- Upright side plate that holds a quadcopter's camera and its tilt; one stands on each side.
- Datum: the camera's pivot, x to the nose, y up, mm.
- Floor and deck have facing surfaces at y = ±16.5. Both are 2 thick, with a slot 2.3 wide and 8.05 long, centred at x = -7.5. Posts 33 high set their distance, and screws draw the deck down.
- Camera: M2 threads in its side at the pivot and 5 above it, with spacers 4.5 across between camera and plate.
- Tilt from level to 40° up, set by hand and then held; the plate should also limit it.
- The camera's face is at x = 9.5 when level and must not be covered.
- A post stands outside the plate at x = 5, 5.5 across; a key must reach both screws past it.
- The camera weighs about 10 g. 2,000 a year.

A flat plate can do all of this, so it is routed from 2 mm phenolic laminate, with no bends or brackets.

Tabs 8 mm long enter the slots in floor and deck and end flush with their outer faces. The shoulders are 33.1 mm apart, 0.1 mm more than the posts, so the deck screws clamp the plate instead of leaving it loose. Round reliefs of 1.1 mm radius at the tabs' inner corners let the shoulders seat.

The pivot is a 2.2 mm hole. The second screw runs in an arc slot of 5 mm radius that sweeps 40° rearward from straight above, and the slot's ends are the tilt stops. Because this screw moves away from the post, a key reaches it at any angle. Tightening both screws squeezes plate, spacers and camera, and friction holds the tilt.

The front edge slopes to a short nose at x = 9.5, level with the camera's face. An upright slot, 18 x 3 mm, lies behind the arc.

The model, in CadQuery:

```python
"""Cheek. Camera side plate: x runs toward the nose and y up, from the pivot."""

import math

import cadquery as cq

CAMERA_TILT_MAX = 40
PLATE_T, POST_L = 2, 33  # floor and deck are as thick as this plate, and the posts hold them 33 apart
M2_CLEAR = 2.2
LOCK_R = 5
CHEEK_BACK = -11.5
CHEEK_FOOT = 6.5
CHEEK_NOSE = 9.5
CHEEK_FLAT = 12
TAB_L = 8
RELIEF_R = 1.1
CHEEK_NIP = 0.1  # the cheeks are this much taller than the posts, so the deck screws clamp them
CHEEK_SLOT_X, CHEEK_SLOT = -7.8, (18, 3)

high, tab_top, tab_end = (POST_L + CHEEK_NIP) / 2, POST_L / 2 + PLATE_T, CHEEK_BACK + TAB_L


def polar(r, angle):
    return r * math.cos(math.radians(angle)), r * math.sin(math.radians(angle))


outline = (
    cq.Workplane("XY")
    .moveTo(CHEEK_NOSE, 0)
    .lineTo(CHEEK_NOSE, CHEEK_FLAT / 2)
    .lineTo(CHEEK_FOOT, high)
    .lineTo(tab_end + 2 * RELIEF_R, high)
    .threePointArc((tab_end + RELIEF_R, high - RELIEF_R), (tab_end, high))  # the tabs seat fully
    .lineTo(tab_end, tab_top)
    .lineTo(CHEEK_BACK, tab_top)
    .lineTo(CHEEK_BACK, 0)
    .mirrorX()
)
cheek = outline.extrude(PLATE_T)
cheek = cheek.edges("|Z").filter(lambda e: e.Center().x > 0).fillet(2)
cheek = cheek.edges("|Z").filter(lambda e: abs(e.Center().y) > high + 1).fillet(0.5)

cheek = cheek.pushPoints([(CHEEK_SLOT_X, 0)]).slot2D(*CHEEK_SLOT, 90).cutThruAll()

# swing slot for the lock screw
start, end = 90, 90 + CAMERA_TILT_MAX
middle = (start + end) / 2
inner, outer = LOCK_R - M2_CLEAR / 2, LOCK_R + M2_CLEAR / 2
end_x, end_y = polar(LOCK_R, end)
cap_x, cap_y = polar(M2_CLEAR / 2, end + 90)
cheek = (
    cheek.moveTo(*polar(outer, start))
    .threePointArc(polar(outer, middle), polar(outer, end))
    .threePointArc((end_x + cap_x, end_y + cap_y), polar(inner, end))
    .threePointArc(polar(inner, middle), polar(inner, start))
    .threePointArc((M2_CLEAR / 2, LOCK_R), polar(outer, start))
    .close()
    .cutThruAll()
)

cheek = cheek.pushPoints([(0, 0)]).circle(M2_CLEAR / 2).cutThruAll()

result = cheek
```
